On the back of a reception robot, visitors hang bags on two pegs. Each peg screws into an ear on the side of a steel neck bracket; this is the ear.

Datum: x outward from the bracket's side face, y to the rear from its front edge, z up from the peg's axis.
- The bracket is 3 mm mild steel. Its side is flat from y = 0 to 6, then bends away.
- The peg's axis is at x = 12 and runs along y. Its M5 stud reaches 6 mm forward from y = 5, where a plastic cover lies between peg and ear.
- A bag pulls down with 100 N at y = 19.
- The same cover curves past the ear's outer end, so stay within x = 20.5.
- The peg is taken out for service and must go back tight.
- Indoors, with some damp. 4,000 a year.

The ear joins a steel bracket for good, so it is mild steel, welded on along its straight edge and zinc-plated together with the bracket. It is a flat laser-cut piece, tapped M5 at 12 mm from the weld.

The flat strip on the bracket is 6 mm wide. A 5 mm plate fits on it, short of the bend, and gives the stud a full diameter of thread. Thinner sheet would need a weld nut as well.

It is 20 mm long and 26 mm high. The bag bends it at the weld by 100 × 12 = 1.2 N m, which is 2 MPa over 5 × 26 mm. The peg's overhang twists it by 100 × 16.5 = 1.65 N m, about 9 MPa. Both are small for this steel. The outer corners are rounded to 8 mm. The thread is masked during plating, so that the stud still runs in.

CAD program (CadQuery, mm):

```python
"""Peg ear. Its edge at x = 0 is welded to the neck bracket.

It is drawn lying flat: its height runs along y here, and z runs to the rear from its front face.
"""

import cadquery as cq

PEG_X = 59
PLATE = 3
FRAME_X = 44
PEG_EAR = (20, 26, 5)

PEG_THREAD = 5

ear = (
    cq.Workplane("XY")
    .box(*PEG_EAR, centered=(False, True, False))
    .edges("|Z and >X")
    .fillet(8)
    .cut(
        cq.Workplane("XY")
        .center(PEG_X - FRAME_X - PLATE, 0)
        .circle(PEG_THREAD / 2)
        .extrude(PEG_EAR[2])
    )
)

result = ear
```
